An energy chain hangs behind the lift of a small gantry, and its fixed end needs a holder on the lift's saddle. Take the middle of the chain link's mounting face as datum. That face looks to the rear and has two M3 threads, 12 mm apart vertically; the link is 23 mm wide, 26 mm long and reaches 18 mm forward from the face. The saddle's rear face is parallel to it, 84.4 mm further forward, with two M4 threads 62 mm to the side, also 12 mm apart vertically. Chain and cables pull down with about 10 N, and the carriage shakes them at 1.5 m/s². Both pairs of screws are driven from the rear. Fifty a year, in a damp hall.

Two parallel faces, offset by 84.4 mm in depth and 62 mm sideways, call for a Z. It's laser-cut with its holes from 3 mm S235 sheet and folded twice, so no welding is needed. It's zinc plated after folding, since bare steel would rust in the damp hall.

The rear flange lies on the link's mounting face, the front one on the saddle. The web between them begins 23 mm beside the link's middle, clear of its 11.5 mm half width. It slants outwards and ends 18 mm short of the saddle's screws, so a driver reaches them straight from the rear.

The strip is 24 mm wide, standing on edge against the load. Ten newtons at 84 mm give 840 N mm. That bends the web, of 3 x 24² / 6 = 290 mm³, with 3 MPa, and twists the short front flange with about 11 MPa. Stiffness, not strength, is why the sheet isn't thinner. Clearance holes of 3.4 and 4.5 mm let the link be shifted by up to 0.45 mm sideways, but not in depth. What else the folding is out by only moves the chain's end a little, and the chain follows.

The model, in build123d:

```python
"""Saddle bracket."""

from typing import NamedTuple
from build123d import *

t11 = 3.04
CLEAR = {3: 3.4, 4: 4.5, 5: 5.5, 6: 6.6, 8: 9, 10: 11, 12: 13.5}  # ISO 273 medium
pick_y = 556
chain_w = 23
chain_h = 18
chain_r = 55
link_pitch = 12
hang_x = 542
hang_y = 635
block_h = 28


class Servo(NamedTuple):
    """A servo motor on its planetary gearbox."""
    frame: float
    pilot: float
    circle: float
    screw: int
    shaft: float
    shaft_l: float
    key: float
    end_screw: int
    gear_l: float
    motor_pilot: float
    motor_circle: float
    motor_screw: int
    motor_shaft: float
    motor_shaft_l: float
    motor_l: float
    wall: float
    ratio: int


lift_servo = Servo(60, 40, 52, 5, 16, 35, 5, 5, 72, 50, 70, 5, 14, 30, 150, 8, 10)  # 400 W with brake
saddle_t = 38.1
bracket_l = 24
upright_d = 95
upright_x = 580
web = lift_servo.wall
lift_rail_z = 16
lift_rail_x, lift_face = upright_x + web + lift_rail_z, upright_d / 2 + block_h
FRONT = (0, -1, 0)
UP = (0, 0, 1)
HANG = (Align.CENTER, Align.CENTER, Align.MAX)
BOTH = (1, -1)


class Drilling(NamedTuple):
    """A hole: its mouth, the way into the piece, and what is done to it."""
    at: tuple
    way: tuple
    d: float
    depth: float
    blind: bool = False
    tap: float = 0
    pitch: float = 0
    thread: float = 0
    sink: float = 0
    seat: tuple = (0, 0)
    reamed: bool = False


def passing(spots, way, m, depth, sunk=False, seat=0):
    return [Drilling(at, way, CLEAR[m], depth, sink=2.24 * m * sunk, seat=({3: 6.5, 4: 8, 5: 9.5}[m], seat) if seat else (0, 0)) for at in spots]


def on(origin, z_dir, x_dir=None):
    return Plane(origin, x_dir=x_dir, z_dir=z_dir).location


def cut_holes(holes):
    """Cuts the holes into the part that is being built, like ones together."""
    for kind in dict.fromkeys(h._replace(at=None, way=None) for h in holes):
        with Locations(*[on(h.at, -Vector(h.way)) for h in holes if h._replace(at=None, way=None) == kind]):
            Cylinder(kind.d / 2, kind.depth, align=HANG, mode=Mode.SUBTRACT)
            if kind.tap:
                Cylinder(kind.tap / 2, kind.thread, align=HANG, mode=Mode.SUBTRACT)
            if kind.sink:
                Cone(kind.d / 2, kind.sink / 2, (kind.sink - kind.d) / 2, align=HANG, mode=Mode.SUBTRACT)
            if kind.seat[0]:
                Cylinder(kind.seat[0] / 2, kind.seat[1], align=HANG, mode=Mode.SUBTRACT)


class Fold(NamedTuple):
    """Folded sheet seen along its bends: the corners of its middle line in a plane, its thickness and inner radius."""
    plane: Plane
    corners: list
    t: float
    r: float


def folded(fold):
    with BuildSketch(fold.plane) as sketch:
        with BuildLine():
            FilletPolyline(*fold.corners, radius=fold.r + fold.t / 2)
        trace(line_width=fold.t)
    return sketch.sketch


link_holes = lambda along: passing([Vector(0, t11, 0) + Vector(along) * s * link_pitch / 2 for s in BOTH], FRONT, 3, t11)
hang_back = hang_y + 2 * chain_r + chain_h / 2
on_saddle = (lift_rail_x - hang_x, pick_y + lift_face + saddle_t - hang_back)
saddle_bracket_fold = Fold(Plane.XY, [(-chain_w / 2, t11 / 2), (chain_w, t11 / 2), (on_saddle[0] - 18, on_saddle[1] + t11 / 2), (on_saddle[0] + 14, on_saddle[1] + t11 / 2)], t11, t11)
saddle_bracket_holes = passing([(on_saddle[0], on_saddle[1] + t11, s * link_pitch / 2) for s in BOTH], FRONT, 4, t11)
fold = saddle_bracket_fold
holes = saddle_bracket_holes + link_holes(UP)

with BuildPart() as bracket:
    extrude(folded(fold), bracket_l / 2, both=True)
    cut_holes(holes)

result = bracket.part
```
